A three-limb, 50 Hz transformer core needs its two outer limbs, 200 a year, each carrying the flux for 28.07 V a turn at no more than 1.7 T and with low loss. The limb stands upright in an insulating tube of 334 mm bore, which must also take a 1 mm binding tape over the limb's corners; the yokes above and below have their centre lines 1,190 mm apart, leave an 870 mm window between them, repeat the limb's cross-section and meet it at 45°. The coils are lowered over the limb before the upper yoke is closed, and everything then works in oil at up to 100 °C.

Flux sets the section and the tube sets the circle, so the stack must fill a round bore with flat sheets. Five steps, 320, 290, 250, 190 and 120 mm wide and 306 mm thick in all, fit a 330 mm circle and give 770 cm². With 97% iron that is 28.07/(4.44 × 50 × 0.0746) = 1.69 T. A plain square stack in the same circle has only 544 cm² and would need 2.4 T, beyond saturation.

The strips are grain-oriented steel, sheared along the rolling direction, because loss is low only when flux runs that way. Both ends are cut at 45°, so the flux turns into the yoke without crossing the grain over a full strip width. The widest strips are therefore 870 mm long on the window side and 1,510 mm on the outside. Shearing and stacking need no die for each of the five widths.

The part in build123d (millimetres):

```python
"""Outer limb."""

from functools import cache
from build123d import *

CORE_STEPS = ((320, 40), (290, 78), (250, 107), (190, 134), (120, 153))
WINDOW_H = 870
YOKE_H = CORE_STEPS[0][0]
LIMB_L = WINDOW_H + YOKE_H


def outline_of(points, mode=Mode.ADD):
    """Draws a polygon in the open sketch, whichever way round its points run."""
    area = sum(a[0] * b[1] - b[0] * a[1] for a, b in zip(points, [*points[1:], points[0]]))
    Polygon(*(points if area > 0 else points[::-1]), align=None, mode=mode)


def both_sides(half):
    return [*half, *[(x, -y) for x, y in reversed(half)]]


def core_packets(outline):
    """A stepped stack, its sheets square to y; outline gives a packet's mitred shape from half its width."""
    with BuildPart() as part:
        for width, half_stack in CORE_STEPS:
            with BuildSketch(Plane.XZ):
                outline_of(outline(width / 2))
            extrude(amount=half_stack, both=True)
    return part.part


@cache
def make_outer_limb():
    return core_packets(lambda w: both_sides([(-w, LIMB_L / 2 - w), (w, LIMB_L / 2 + w)]))


result = make_outer_limb()
```
